- Job: hold eight different liquids, 7 ml each, for multichannel pipettes. This piece is the whole product, used once.
- Datum: centre of the tray on the bench, x lengthwise, y across.
- Eight tips enter together at y = ±4.5, ±13.5, ±22.5 and ±31.5 mm. They press on the bottom with 0.25 N each.
- Turned by 90°, twelve tips enter one channel from x = −49.5 to +49.5 mm and must all reach a level bottom.
- It stands on a flat bench, within 127.76 × 85.48 mm and 15 mm high. Mass: 10 g at most.
- Overfill must not reach the bench.
- Identical trays are packed 100 together within 500 mm and must come apart by hand. In an upright pack the lowest carries 9 N.
- Contact with water, buffers, ethanol and bleach at 4 to 50 °C.
- 500,000 a year.

Ten grams over this much surface means a wall of about 0.3 mm, so I form the tray from 0.8 mm high-impact polystyrene sheet: 106 cm² × 0.08 cm × 1.05 g/cm³ = 8.9 g.

The eight troughs are U-shaped, because a V of this width can't hold 7 ml within the height. The 2.8 mm floor radius gathers the last liquid under the tips, and 113.5 mm of floor is level. The dividers stop 1.5 mm below the flange, so overfill spreads inside the rim.

The sides slope at 6°, so nested trays would wedge only at 2.7 mm spacing. Four lugs stop them earlier, at 4.3 mm, which makes the pack about 440 mm long. The lugs' outer walls lean outward by 10° on the way down, so their feet land on the rim below instead of slipping into it. The undercut is small enough to spring out of the tool.

The outer troughs widen above a shoulder, and each trough has a small step at one end.

CAD program (build123d, mm):

```python
"""Tray. One formed sheet: what lies between its two faces, inside the trim line."""

from math import radians, tan
from build123d import *

SHEET = 0.8  # before forming
STRETCH = 2.8  # formed area over flat area, rounded
WALL = SHEET / STRETCH  # flange, crests and floors stay thicker than the sides; the mean all over
LENGTH, WIDTH, HEIGHT = 126.5, 84, 13.5
CORNER_R, RIM_R = 5, 0.5
TROUGHS, PITCH = 8, 9  # pitch 9 of multichannel pipettes
TROUGH_L, TROUGH_W = 122, 8.2
SIDE_DRAFT, END_DRAFT, END_R = 6, 9, 2.5
FLOOR_R = 2.8
CREST_DEPTH, CREST_R, CREST_END_R = 1.5, 0.6, 0.4
OUTER_Y = (TROUGHS - 1) * PITCH / 2
MOUTH_W, OUTER_DRAFT = 78, 7
SHOULDER_DEPTH, SHOULDER_R, KNEE_R = 8.5, 4.5, 1
LUG_X, LUG_Y, LUG_SIZE, LUG_R = 52.5, 40.2, 6, 2
LUG_UNDERCUT, LUG_FOOT_R = 10, 0.2  # little enough to spring out of the tool
STEP_X, STEP_L, STEP_W, STEP_R, STEP_FLOOR_R = 62, 5.2, 7, 3, 0.8
CORNER_STEP_Y = 40
POCKET_DEPTH, POCKET_DRAFT, BLEND_R = 4, 1, 0.9  # of lugs and steps
TOP = HEIGHT + 2  # cutting bodies run out above the flange
RUN_OUT = 0.03  # the blends at the ends of the crests run out into the end walls
ON_BASE = (Align.CENTER, Align.CENTER, Align.MIN)
RIM_PLANE = Plane.XY.offset(HEIGHT)


def reach(size, angle, z, skin):
    """Where a drafted wall stands at height z."""
    return size + skin - (HEIGHT - z) * tan(radians(angle))


def between(left, right, floor, skin):
    """Corners of the section between two walls, each (size, draft)."""
    down = [(-reach(*left, z, skin), z) for z in (TOP, floor)]
    up = [(reach(*right, z, skin), z) for z in (floor, TOP)]
    return down + up


def level_face(part, z):
    return part.faces().filter_by(Plane.XY).filter_by_position(Axis.Z, z - 0.01, z + 0.01)[0]


def lug(x, skin):
    """The pocket of a stacking lug in an outer trough, undercut toward +y."""
    floor = HEIGHT - POCKET_DEPTH - skin
    with BuildPart() as pocket:
        with Locations((x, LUG_Y - OUTER_Y - LUG_SIZE / 2, floor)):
            Box(LUG_SIZE + 2 * skin, LUG_SIZE + 2 * skin, TOP - floor, align=ON_BASE)
        draft(pocket.faces().filter_by(Axis.X), RIM_PLANE, -POCKET_DRAFT)
        draft(pocket.faces().sort_by(Axis.Y)[-1], RIM_PLANE, LUG_UNDERCUT)
        fillet(pocket.edges().group_by(Axis.Z)[1], LUG_R + skin)
        fillet(pocket.edges().group_by(Axis.Z)[0], LUG_FOOT_R + skin)
    return pocket.part


def step(width, skin):
    """The pocket of an end step. A wider one grows toward +y."""
    with BuildPart() as pocket:
        with BuildSketch(Plane.XY.offset(TOP)) as plan:
            with Locations((STEP_X - STEP_L / 2, (width - STEP_W) / 2)):
                Rectangle(STEP_L + 2 * skin, width + 2 * skin)
            fillet(plan.vertices().group_by(Axis.X)[0], LUG_R + skin)
            fillet(plan.vertices().group_by(Axis.X)[-1], STEP_R + skin)
        extrude(amount=HEIGHT - POCKET_DEPTH - skin - TOP)
        draft(pocket.faces().filter_by(Plane.XY, reverse=True), RIM_PLANE, -POCKET_DRAFT)
        fillet(pocket.edges().group_by(Axis.Z)[0], STEP_FLOOR_R + skin)
    return pocket.part


def trough(skin, outer=False):
    """The room in one trough. An outer one has its shoulder and lugs toward +y."""
    side, end = (TROUGH_W / 2, SIDE_DRAFT), (TROUGH_L / 2, END_DRAFT)
    shoulder = HEIGHT - SHOULDER_DEPTH - skin
    with BuildPart() as room:
        # U-section
        with BuildSketch(Plane.YZ) as section:
            if outer:
                Polygon(*between((0, 0), (MOUTH_W / 2 - OUTER_Y, OUTER_DRAFT), shoulder, skin), align=None)
                fillet(section.vertices().group_by(Axis.Y)[0].sort_by(Axis.X)[-1], SHOULDER_R + skin)
            Polygon(*between(side, side, WALL - skin, skin), align=None)
            fillet(section.vertices().group_by(Axis.Y)[0], FLOOR_R + skin)
            if outer:
                knee = reach(*side, shoulder, skin), shoulder
                fillet(section.vertices().sort_by_distance(knee)[0], KNEE_R - skin)
        extrude(amount=LENGTH, both=True)

        # Sloping, rounded ends
        with BuildSketch(Plane.XZ):
            Polygon(*between(end, end, -1, skin), align=None)
        extrude(amount=WIDTH, both=True, mode=Mode.INTERSECT)
        left, *_, right = room.faces().sort_by(Axis.X)
        fillet((left.edges() + right.edges()).filter_by_position(Axis.Z, -1, HEIGHT), END_R + skin)

        # End step and lugs, blended into the walls
        if outer:
            pockets = [step(CORNER_STEP_Y - OUTER_Y + STEP_W / 2, skin), lug(-LUG_X, skin), lug(LUG_X, skin)]
        else:
            pockets = [step(STEP_W, skin)]
        for pocket in pockets:
            before = room.part
            add(pocket)
            seam = new_edges(before, pocket, combined=room.part)
            fillet(seam.filter_by_position(Axis.Z, 0, TOP - 0.1), BLEND_R - skin)
    return room.part


def hollow(skin):
    """All that lies above one face of the formed sheet."""
    crest, flange = HEIGHT - CREST_DEPTH - skin, HEIGHT - skin
    ends = (TROUGH_L / 2, END_DRAFT), (STEP_X, POCKET_DRAFT)
    with BuildPart() as room:
        # Two outer and six inner troughs
        with Locations((0, OUTER_Y)):
            add(trough(skin, outer=True))
        mirror(about=Plane.XZ)
        with GridLocations(0, PITCH, 1, TROUGHS - 2):
            add(trough(skin))

        # The dividers end below the flange, in round crests that blend into the end walls.
        with BuildSketch(Plane.XZ) as basin:
            Polygon(*between(*ends, crest, skin + RUN_OUT), align=None)
            fillet(basin.vertices().group_by(Axis.Y)[0], CREST_END_R + skin)
        extrude(amount=OUTER_Y, both=True)
        crests = room.edges().filter_by(Axis.X).filter_by_position(Axis.Z, crest - 0.01, crest + 0.01)
        fillet(crests.filter_by_position(Axis.Y, -OUTER_Y + 1, OUTER_Y - 1), CREST_R - skin)
        with BuildSketch(Plane.XZ):
            Polygon(*between(*ends, -1, skin), align=None)
        extrude(amount=WIDTH, both=True, mode=Mode.INTERSECT)

        # Flange, with its rounded inner edge
        with Locations((0, 0, flange)):
            Box(2 * LENGTH, 2 * WIDTH, HEIGHT, align=ON_BASE)
        fillet(level_face(room.part, flange).inner_wires()[0].edges(), RIM_R - skin)
    return room.part


with BuildPart() as tray:
    with BuildSketch():
        RectangleRounded(LENGTH, WIDTH, CORNER_R)
    extrude(amount=TOP)
    add(hollow(WALL), mode=Mode.INTERSECT)
    add(hollow(0), mode=Mode.SUBTRACT)

result = tray.part
```
